A robot backs onto its dock and charges through two of these, 100 a year in all.

- The dock presses a sprung finger, 4 mm wide, against each contact. The finger may land 14 mm to either side of the contact's centre, and 6 mm above or below it.
- The two centres are 56 mm apart. A 10 mm wide insulating rib stands midway between them.
- Each contact is bonded into a 1 mm deep pocket in a plastic block, and must stand proud of it. Its lead arrives through a 6 mm hole behind the centre.
- Current: up to 15 A at 24 V.
- People can touch it, and the fingers wipe it several times a day.

The finger's scatter sets the size: 28 + 4 = 32 mm across and 12 + 4 = 16 mm high. A plate of 36 × 22 mm covers that with 2 mm or more to spare on every side. Its inner edge still stays 5 mm from the rib.

Copper carries 15 A with little heat and takes solder for the lead. Nickel plating keeps the wiped face from tarnishing.

The plate is 2 mm thick: half sits in the pocket, and half stands out so that the finger meets metal first. It is laser-cut flat, with 3 mm corners, and tumbled so that no burr catches a finger or a sleeve. There are no screw holes, since a screw head would stand in the finger's path.

The model, in build123d:

```python
"""Charge contact."""

import math
from build123d import *

CONTACT = (36, 22, 2)


def tan(angle):
    return math.tan(math.radians(angle))


def drill(holes):
    """Cuts the holes, with their drill points, threads and countersinks, from the part being built."""
    tools = []
    for h in holes:
        r = h.d / 2
        mouth = [(h.sink / 2, -1), (h.sink / 2, 0), (r, h.sink / 2 - r)] if h.sink else [(h.tap / 2, -0.1), (h.tap / 2, h.thread), (r, h.thread)] if h.tap else [(r, -0.1)]
        outline = [(0, mouth[0][1]), *mouth, (r, h.depth), (0, h.depth + r / tan(59))]
        tools.append(Plane(h.at, z_dir=h.along) * Solid.revolve(Face(Wire.make_polygon([(x, 0, z) for x, z in outline])), 360, Axis.Z))
    add(tools, mode=Mode.SUBTRACT)


def prism(face, plane, start, end, mode=Mode.ADD):
    """Extrudes a flat outline between two offsets of a plane, in the part being built."""
    extrude(plane.offset(start) * face, end - start, dir=plane.z_dir, mode=mode)


def contact_outline(play=0):
    with BuildSketch() as outline:
        RectangleRounded(CONTACT[0] + 2 * play, CONTACT[1] + 2 * play, 3)
    return outline.sketch


outline = contact_outline()
z = 0
thickness = CONTACT[2]
holes = ()

with BuildPart() as part:
    prism(outline, Plane.XY, z, z + thickness)
    if holes:
        drill(holes)

result = part.part
```
